A drone's folding arm swings on a fixed vertical pin between two 2 mm laminate plates. The pin also sets the plates' distance. Heights are from midway between them.

- Plate inner faces at ±12.5 mm.
- One M2.5 × 8 screw enters through each plate's 2.7 mm hole. Either plate can be removed while the other still holds the pin.
- The arm's aluminium block has a 5.5 mm bore and bears on the pin from 5.75 to about 12 mm above and below the middle. It must turn by hand without noticeable shake.
- Worst load: a landing moment of 6.2 N m, tipping the arm upward.
- Outdoors, dust, no regular oiling. 1,000 a year.

The moment becomes a pair of forces at the plates: 6200/25 = 248 N each. The block bears about 3.5 mm inside each end, so the bending there is 870 N mm. With the thread cut out, the section modulus is 15.4 mm³ and the stress 57 MPa, low for 17-4PH stainless steel aged to H1150, which yields above 700 MPa.

The sleeve is 25 mm long, which spaces the plates directly. It is turned from 17-4PH bar, already aged to H1150, and tapped M2.5 from both ends, 7 mm deep, so each screw holds on its own. The outside is then ground to 5.47 mm, because 0.03 mm of running play is felt many times over at the arm's tip. Each end keeps about 14 mm² of contact on the laminate round the screw hole. The steel is stainless because blackened 42CrMo4 holds off rust only while it is oiled, and outdoors rust in a gap of 0.015 mm a side can bind the arm. It is left bright, so the ground size is the final one.

The part in build123d (millimetres):

```python
"""Pivot sleeve, of 17-4PH stainless steel aged to H1150; ground outside and left bright."""

from math import radians, tan
from build123d import *

GAP = 25
PITCH = {2: 0.4, 2.5: 0.45, 3: 0.5}
BUSH_EDGE = 0.2
PIVOT_HOLE, PIVOT_PLAY, SLEEVE_THREAD_L = 5.5, 0.03, 7
HIGH = (Align.CENTER, Align.CENTER, Align.MAX)
SIDES = (1, -1)


def tapped(plane, points, d, depth):
    """Blind tapped holes that enter along -z of the plane; the drill runs three pitches deeper."""
    core, drilled = (d - PITCH[d]) / 2, depth + 3 * PITCH[d]
    with Locations(plane), Locations(*points):
        Cylinder(d / 2, depth, align=HIGH, mode=Mode.SUBTRACT)
        Cylinder(core, drilled, align=HIGH, mode=Mode.SUBTRACT)
        with Locations((0, 0, -drilled)):
            Cone(0, core, core * tan(radians(20)), align=HIGH, mode=Mode.SUBTRACT)


d = PIVOT_HOLE - PIVOT_PLAY
length = GAP
thread_d = 2.5
thread_l = SLEEVE_THREAD_L

with BuildPart() as bar:
    Cylinder(d / 2, length)
    chamfer(bar.edges().filter_by(GeomType.CIRCLE), BUSH_EDGE)
    for side in SIDES:
        tapped(Plane((0, 0, side * length / 2), z_dir=(0, 0, side)), [(0, 0)], thread_d, thread_l)

result = bar.part
```
